A dome lidar of 265 g looks forward and up from the brow of a cleaning robot, under a small moulded cover. One bracket must hold both, so that they go on as a finished unit.

Datum: the level plastic seat, and on it the line through its two screw holes.
- Seat holes at 45 mm each side of the middle, for M4 screws that come from below. The seat is free from 12 mm ahead of the line.
- The lidar's base lies in a plane inclined at 48 degrees, rising to the rear. Its centre is 38.6 mm behind the line and 27.1 mm above the seat. Four M3 threads, 48 mm across by 36 mm along the slope; the cable leaves at the centre.
- The cover's two bosses end on the same plane, 62 mm each side, 45.2 mm behind and 34.6 mm above. They take 4.2 mm screws.

Damp air, vibration. 1,200 a year.

Lidar and cover end on one inclined plane, and the seat is level. Two flats and one bend of 48 degrees do the job, so I use 2 mm S235, laser-cut, bent and powder-coated. The bend alone sets the lidar's angle.

The inclined flat is 144 mm wide, which takes in the cover's screws at 62 mm each side. All six screws go in from behind, so none shows. A 14 mm hole at the lidar's centre lets the cable straight out.

The foot runs forward from the bend for 26 mm and ends 10 mm ahead of the screw line. It carries two M4 weld nuts, because once the cover is on nobody can reach a nut from above. The lidar and its cover are fitted on the bench, set down on the seat, and held by two screws from below. To change the lidar, the same two screws free the unit.

CAD program (build123d, mm):

```python
"""Lidar bracket, drawn where it sits on the robot, which faces -y: the seat is z = 990, and the line through its screw holes is y = -361."""

from math import acos, cos, radians, sin, tan
from build123d import *

Z = Vector(0, 0, 1)
ADD = Mode.ADD
CUT = Mode.SUBTRACT
SIDES = (1, -1)  # left, right
CLEAR = {3: 3.4, 4: 4.5, 5: 5.5, 6: 6.6, 8: 9, 10: 11}  # ISO 273 clearance holes
WELD_NUT = {3: (7.5, 3, 4.5), 4: (9, 3.5, 6), 5: (10, 4, 7), 6: (11, 5, 8), 8: (14, 6.5, 10.5)}  # DIN 929: across flats, height, collar
NUT_HOLE = {d: collar + 0.1 for d, (_, _, collar) in WELD_NUT.items()}


def at(point, way=Z, x_dir=None):
    """A place whose z points along way; for a screw, toward its head."""
    return Plane(point, x_dir=x_dir, z_dir=way).location


def places(points, way=Z):
    return [at(point, way) for point in points]


def paired(points):
    """Each point, and its image on the right side."""
    return [(side * p[0], *p[1:]) for p in points for side in SIDES]


def grid(w, h, z, way=Z):
    return places(paired([(w / 2, h / 2, z), (w / 2, -h / 2, z)]), way)


def on(homes, local):
    return [home * place for home in homes for place in local]


def raised(spots, by):
    return on(spots, [Pos(0, 0, by)])


def facet(point, heading, lean, uv=(0, 0)):
    """A plane that faces heading and leans back; point has the coordinates uv on it."""
    h, t = radians(heading), radians(lean)
    plane = Plane(point, x_dir=(-sin(h), cos(h), 0), z_dir=(cos(h) * cos(t), sin(h) * cos(t), sin(t)))
    return Plane(plane.from_local_coords((-uv[0], -uv[1], 0)), plane.x_dir, plane.z_dir)


def corner(before, here, after, r):
    """Start, middle and end of the arc that rounds a corner."""
    a, b = (before - here).normalized(), (after - here).normalized()
    half = acos(a.dot(b)) / 2
    return here + a * (r / tan(half)), here + (a + b).normalized() * (r / sin(half) - r), here + b * (r / tan(half))


def outline(corners, grow=0.0):
    """The face inside corners (u, v, radius), with every side moved out by grow."""
    points = [Vector(c[0], c[1]) for c in corners]
    turn = 1 if sum(a.cross(b).Z for a, b in zip(points, points[1:] + points[:1])) > 0 else -1
    moved, radii = [], []
    for before, here, after, c in zip(points[-1:] + points, points, points[1:] + points[:1], corners):
        m, n = ((q - p).normalized().cross(Z) * turn for p, q in ((before, here), (here, after)))
        moved.append(here + (m + n) * (grow / (1 + m.dot(n))))
        radii.append(max(c[2] + (grow if m.cross(n).Z * turn > 0 else -grow), 0.5) if len(c) > 2 and c[2] else 0)
    arcs = [corner(a, b, c, r) if r else (b, b, b) for a, b, c, r in zip(moved[-1:] + moved, moved, moved[1:] + moved[:1], radii)]
    edges = []
    for arc, following, r in zip(arcs, arcs[1:] + arcs[:1], radii):
        edges += [Edge.make_three_point_arc(*arc)] if r else []
        edges += [Edge.make_line(arc[2], following[0])] if (arc[2] - following[0]).length > 1e-4 else []
    return Face(Wire(edges))


def bent_section(path, t, r):
    """The section of a sheet whose face runs through path; the metal lies to its left, and r is the inner radius."""
    points = [Vector(*p) for p in path]
    ways = [(b - a).normalized() for a, b in zip(points, points[1:])]
    near, far = [(*path[0], 0)], [(*tuple(points[0] + Z.cross(ways[0]) * t)[:2], 0)]
    for point, a, b in zip(points[1:], ways, ways[1:]):
        m, n, left = Z.cross(a), Z.cross(b), a.cross(b).Z > 0
        near.append((point.X, point.Y, r + t if left else r))
        far.append((*tuple(point + (m + n) * (t / (1 + m.dot(n))))[:2], r if left else r + t))
    return [*near, (*path[-1], 0), (*tuple(points[-1] + Z.cross(ways[-1]) * t)[:2], 0), *reversed(far)]


def pad(plane, corners, z0, z1, mode=ADD, grow=0.0):
    extrude(plane.offset(z0) * outline(corners, grow), z1 - z0, dir=plane.z_dir, mode=mode)


def turned(profile, spots=(Location(),), mode=ADD):
    """A revolve about z of the corners (diameter, z), at each of spots."""
    solid = Solid.revolve(Plane.XZ * outline([(c[0] / 2, *c[1:]) for c in profile]), 360, Axis.Z)
    add([spot * solid for spot in spots], mode=mode)


def rod(d, z0, z1, spots=(Location(),), mode=ADD, d1=None):
    turned([(0, z0), (d, z0), (d1 or d, z1), (0, z1)], spots, mode)


def holes(spots, d, depth, start=0):
    rod(d, -depth, -start, spots, CUT)


THICK = 4.4
BROW = facet((0, -344, 1050), -90, 42)
DOME_AT = Pos(0, -10)
BROW_FLOOR_Z = 990
SHEET_T = 2
BRACKET_SCREWS = places(paired([(45, -361, BROW_FLOOR_Z - THICK)]), -Z)
BROW_DEPTH = 38
BROW_BOSSES = places(paired([(62, 0, -BROW_DEPTH)]), -Z)
LIDAR_TAPS = grid(48, 36, -BROW_DEPTH, -Z)
DOME = BROW.location * DOME_AT


def folded(plane, path, t, z0, z1, r=None):
    """A length of bent sheet."""
    pad(plane, bent_section(path, t, r or t), z0, z1)


def side_view(place, v=0.0, depth=0.0):
    point = (place * Pos(0, v, -depth)).position
    return point.Y, point.Z


top, low = Vector(side_view(BROW.location, 34, BROW_DEPTH)), Vector(side_view(BROW.location, 0, BROW_DEPTH))
foot = BROW_FLOOR_Z + SHEET_T
knee = low + (low - top) * ((foot - low.Y) / (low - top).Y)
with BuildPart() as bracket:
    folded(Plane.YZ, [(top.X, top.Y), (knee.X, foot), (-371, foot)], SHEET_T, -72, 72)
    holes(on([DOME], LIDAR_TAPS), CLEAR[3], 0, -SHEET_T)
    holes(on([BROW.location], BROW_BOSSES), CLEAR[4], 0, -SHEET_T)
    holes(raised([DOME], -BROW_DEPTH), 14, SHEET_T)
    holes(BRACKET_SCREWS, NUT_HOLE[4], 8)

result = bracket.part
```
